We need a cover for the spinning laser head on a robot vacuum cleaner, 50,000 a year. It keeps hands and furniture off the head and must block as little of the view as possible.

Datum: the deck's top face, on the head's axis.
- The head is 54.6 mm across and its top is 14.5 mm up. The beams leave between 0.7 and 9.3 mm up, all round. The laser looks out 11 mm to one side of the head's middle and the camera 10 mm to the other, and each reading needs both.
- The deck has four 2.5 mm holes, 29 mm to each side and 14.8 mm ahead of and behind the axis. Screws of 2.2 mm come up through them and stand 7.3 mm above the deck.
- Stay within 76 mm across and 22 mm high.

If the robot wedges itself under a sofa, the cover takes about 20 N sideways. Indoors, dusted daily.

The view decides the shape: a closed crown on four thin legs, one over each screw. Each leg blocks the laser for about 11 degrees of the head's turn and the camera for about 11 others, so the four hide some 90 and about 270 of 360 degrees stay open. The openings reach 9.9 mm above the deck, just over the highest beam.

I mould it in ABS. The openings run straight through the side wall down to the deck, so the two mould halves can shut on each other there and no slide is needed.

The crown is 2 mm thick and clears the head by 2 mm. The outside is about 71 mm across, with a chamfer at the top and a total height of 18.5 mm. Inside each leg stands a 5 mm boss with a 1.7 mm pilot, 11.9 mm deep for the 7.3 mm of screw. The boss passes the head with 2.8 mm to spare.

Sideways, each leg takes 5 N over 9.9 mm. At the boss's 4.6 mm foot that is about 5 MPa, which is low for ABS.

The model, in OpenSCAD:

```openscad
// Turret cap. z = 0 is the floor under the robot, on the head's axis; the deck's top face is at z = 77.5.

$fn = 96;

WALL = 2;
DRAFT = 0.6;
PILOT = 1.7;
BOSS = 4.8;
DECK = 77.5;
CAP_R = 35.6;
CAP_TOP = 96;
CAP_BAND = 93.4;
CAP_SLOT = 87.4;
CAP_LEG = [29, 14.8];
CAP_WINDOW = [30, 14];
CAP_LEGS = [for (y = [CAP_LEG[1], -CAP_LEG[1]], side = [-1, 1]) [side * CAP_LEG[0], y]];
eps = 0.01;

// A profile of [radius, z] revolved about the upright axis.
module turned(profile) {
    rotate_extrude($fn = 192) polygon(profile);
}

// Deep cored holes for thread-forming screws: d across at 3 mm from the mouth.
module pilots(d, centres, mouth, floor) {
    r = (d + 0.06) / 2;
    depth = floor - mouth;
    for (c = centres)
        translate([c[0], c[1], mouth - eps])
            cylinder(h = depth + eps, r1 = r, r2 = r - depth * tan(DRAFT));
}

// An arch with rounded top corners; its sloping sides run on well below the deck.
module window(half) {
    bottom = 2 * (DECK - 1) - CAP_SLOT;
    linear_extrude(80, center = true)
        offset(r = 3.5) offset(delta = -3.5)
            polygon([[-half - 0.6, bottom], [half + 0.6, bottom], [half, CAP_SLOT], [-half, CAP_SLOT]]);
}

module legs() {
    r = (BOSS + 0.2) / 2;
    height = CAP_TOP - 1 - DECK;
    intersection() {
        for (c = CAP_LEGS)
            translate([c[0], c[1], DECK])
                cylinder(h = height, r1 = r - height * tan(DRAFT), r2 = r);
        turned([
            [0, DECK], [CAP_R - 0.2, DECK], [CAP_R - 0.4, CAP_BAND - 0.5],
            [31, CAP_TOP - 1], [0, CAP_TOP - 1]
        ]);
    }
}

module turret_cap() {
    difference() {
        union() {
            difference() {
                turned([
                    [0, CAP_TOP], [0, CAP_TOP - WALL], [31, CAP_TOP - WALL], [33.5, CAP_BAND - 1],
                    [33.8, DECK], [CAP_R + 0.1, DECK], [CAP_R - 0.1, CAP_BAND], [31.5, CAP_TOP]
                ]);
                rotate([90, 0, 0]) window(CAP_WINDOW[0]);
                rotate([90, 0, 90]) window(CAP_WINDOW[1]);
            }
            legs();
        }
        pilots(PILOT, CAP_LEGS, DECK, CAP_BAND - 4);
    }
}

turret_cap();
```
